- Carries the control electronics of a driverless carrier, so that they are wired on a bench and go in as one unit from above.
- Datum: the tray's middle; x across, y rearward, in mm.
- It rests on four blocks, 40 square and 12 high, with M6 threads at (±365, ±185). The blocks are welded on, and may be 0.7 mm out.
- Computer, 1.8 kg and 35 W: four M4 screws, 216 x 100 apart, about (-220, 50).
- Circuit board on M3 standoffs with 6 mm studs: 100 x 60 apart, about (200, 50).
- Mounting rail, 2.4 kg with its devices: M4 screws at (±280, -100).
- The space between the surrounding walls is 868 x 632. The opening above it, between flanges and cross bars, is only 844 x 419, and the tray has to pass through it.
- There is no fan. Floor joints shake the vehicle.
- 150 a year.

Everything is screwed down from above. When a device is changed in the vehicle, nobody can hold a nut in the 12 mm under the tray. The sheet itself has to take the threads. At 6 mm, an M4 gets more than eight turns.

Aluminium 5052 spreads the computer's 35 W over the whole tray, and keeps it near 5 kg. Between its corner screws the tray spans 730 mm. With about 9 kg on it, its own weight included, it sags roughly 1 mm, so it needs no ribs or folded edges.

The outline is 760 x 400 mm with 10 mm corners, which puts the corner screws 15 mm in from the edges. Their holes are 7.5 mm for M6, to take up the error of the welded blocks. The sheet is laser cut, drilled and tapped in a jig, and anodised.

The part in CadQuery (millimetres):

```python
"""Control tray. x and y are the vehicle's, so the tray's middle lies at (0, -750); z is measured from the tray's underside."""

import cadquery as cq

TRAY_T = 6
CONTROL_TRAY = ((0, -750), (760, 400))
COMPUTER_AT = (-220, -700)
BOARD_AT = (200, -700)
DIN_RAIL_AT = (0, -850)
BOARD_HOLES = [(x, y) for x in (-50, 50) for y in (-30, 30)]
LOOSE_M6 = 7.5


def corners(dx, dy):
    return [(x, y) for x in (-dx / 2, dx / 2) for y in (-dy / 2, dy / 2)]


def about(centres, pattern):
    """The pattern repeated round each centre."""
    return [(cx + x, cy + y) for cx, cy in centres for x, y in pattern]


def holes(points, d):
    return cq.Workplane("XY").pushPoints(points).circle(d / 2).extrude(TRAY_T)


COMPUTER_SCREWS = corners(216, 100)
DIN_RAIL_SCREWS = [(-280, 0), (280, 0)]


def tray_screws(tray):
    return about([tray[0]], corners(tray[1][0] - 30, tray[1][1] - 30))


tray = (
    cq.Workplane("XY")
    .center(*CONTROL_TRAY[0])
    .rect(*CONTROL_TRAY[1])
    .extrude(TRAY_T)
    .edges("|Z")
    .fillet(10)
    .cut(holes(tray_screws(CONTROL_TRAY), LOOSE_M6))
    .cut(holes(about([COMPUTER_AT], COMPUTER_SCREWS) + about([DIN_RAIL_AT], DIN_RAIL_SCREWS), 4))
    .cut(holes(about([BOARD_AT], BOARD_HOLES), 3))
)

result = tray
```
